This plate closes the front of a press bench, 800 mm clear between side rails, and carries about 10 kg of air and electrical units on M5 screws. With x and z in mm from the middle of three M6 fixings (x 0, ±340; three more at z −595), the rear takes valve blocks (−264 and −44, −425; screws ±85) and sensor boxes (−124 and 176, −49; ±52), the front an air unit (−229, −150; ±114) with hoses passing back 44 above and below, up to 90 to the side, a main switch (−19, −115; ±58) with four glands behind at ±22, ±22, and a cabinet at 216, −275, screwed from its centre at ±115, −175 and ±133, 95, with M3 board posts round 25, −140 at ±79, ±30 and ±12.5, 30, and cables entering behind at −20 through a 216 x 62 plate and a gland, which stand back into this plate and reach up to 128 to the side. An earth screw sits at 46, −245; ten a year.

Units on both faces and many small screws call for a plate that can hold threads itself. Aluminium 5052, 6 mm thick, gives M5 more than seven turns, so no nuts are needed behind. Cut out, it weighs about 7.4 kg; steel of that thickness would weigh nearly three times as much.

The plate is 780 x 635 mm. That leaves 10 mm to each side rail and covers both rows of fixings. The fixing holes are 8 mm for M6, which takes up the errors of a welded bench.

Four windows let hoses and cables go straight back from the front units. Two of 208 x 26 mm lie above and below the middle of the air unit, one of 80 x 80 mm is behind the switch's glands, and one of 270 x 72 mm is behind the cabinet's cable entry. Their corners are rounded to 8 mm. A hose or cable chafes on the edges, though, which are drawn sharp: they must be broken by 0.5 mm on both faces after cutting.

A laser cuts outline, windows and fixing holes in one pass; the threads follow.

CAD program (FreeCAD, mm):

```python
"""Panel. y = 0 is its front face; seen from there, x runs right and z up.

The middle one of the three upper fixings is at x = -26, z = -55.
"""

import FreeCAD as App
import Part
from FreeCAD import Vector

TOP_T = 30
TOP_X = -26
TUBE = 50
UPPER_RAIL_Z, LOWER_RAIL_Z = -TOP_T - TUBE / 2, -650
PANEL_W, PANEL_T, PANEL_SCREW_X = 780, 6, (-340, 0, 340)
PANEL_BOND_AT = (20, -300)
VALVES_AT = ((-290, -480), (-70, -480))
VALVE_EAR = 85
DISTRIBUTORS_AT = ((-150, -104), (150, -104))
DISTRIBUTOR_EAR = 52
SERVICE_AT, SERVICE_W, SERVICE_EAR, SERVICE_PORT_Z = (-255, -205), 208, 114, 44
SWITCH_AT = (-45, -170)
SWITCH_EAR = 58
SWITCH_GLANDS = 22
CABINET_AT = (190, -330)
CABINET_W = 300
RAIL_Z = 95
CABINET_SCREWS = [(-115, -175), (115, -175)]
RAIL_SCREWS = [(-133, RAIL_Z), (133, RAIL_Z)]
ENTRY_AT = (-20, -20)
ENTRY_H = 62
BOARD_AT = (-25, -140)
BOARD_HOLES = [*[(x, y) for x in (-79, 79) for y in (-30, 30)], (-12.5, 30), (12.5, 30)]
BACK = Vector(0, 1, 0)


def on_front(at, points):
    """Places on a unit that faces the operator, in the panel's x and z."""
    return [(at[0] - x, at[1] + z) for x, z in points]


def ears_of(at, ear):
    return [(at[0] + s * ear, at[1]) for s in (-1, 1)]


PANEL_SCREWS = [(TOP_X + x, z) for z in (UPPER_RAIL_Z, LOWER_RAIL_Z) for x in PANEL_SCREW_X]
FRONT_UNIT_SCREWS = ears_of(SERVICE_AT, SERVICE_EAR) + ears_of(SWITCH_AT, SWITCH_EAR)
REAR_UNIT_SCREWS = [p for places, ear in ((VALVES_AT, VALVE_EAR), (DISTRIBUTORS_AT, DISTRIBUTOR_EAR)) for at in places for p in ears_of(at, ear)]
STANDOFFS = [(BOARD_AT[0] + x, BOARD_AT[1] + z) for x, z in BOARD_HOLES]
PANEL_TAPS = [  # diameter, x and z of each
    (5, [*FRONT_UNIT_SCREWS, *REAR_UNIT_SCREWS, PANEL_BOND_AT, *on_front(CABINET_AT, CABINET_SCREWS + RAIL_SCREWS)]),  # unit screws
    (3, on_front(CABINET_AT, STANDOFFS))]  # standoffs
PANEL_WINDOWS = [  # x and z, width, height
    (*on_front(CABINET_AT, [(0, ENTRY_AT[1])]), CABINET_W - 30, ENTRY_H + 10), (SWITCH_AT, 2 * SWITCH_GLANDS + 36, 2 * SWITCH_GLANDS + 36),
    *[(*on_front(SERVICE_AT, [(0, side * SERVICE_PORT_Z)]), SERVICE_W, 26) for side in (-1, 1)]]


def rounded_plate(at, width, height, radius):
    """A plate as thick as the panel, centred on x and z, with round corners."""
    plate = Part.makeBox(width, PANEL_T, height, Vector(at[0] - width / 2, 0, at[1] - height / 2))
    corners = [e for e in plate.Edges if e.BoundBox.YLength > PANEL_T / 2]
    return plate.makeFillet(radius, corners)


def holes(d, points):
    """Drills through the panel at the listed x and z."""
    return [Part.makeCylinder(d / 2, PANEL_T, Vector(x, 0, z), BACK) for x, z in points]


panel = rounded_plate((TOP_X, (UPPER_RAIL_Z + LOWER_RAIL_Z) / 2), PANEL_W, UPPER_RAIL_Z - LOWER_RAIL_Z + TUBE - 10, 5)
cutters = holes(8, PANEL_SCREWS)
for at, width, height in PANEL_WINDOWS:
    cutters.append(rounded_plate(at, width, height, 8))
for d, points in PANEL_TAPS:
    cutters += holes(d, points)

result = panel.cut(cutters)
Part.show(result)
```
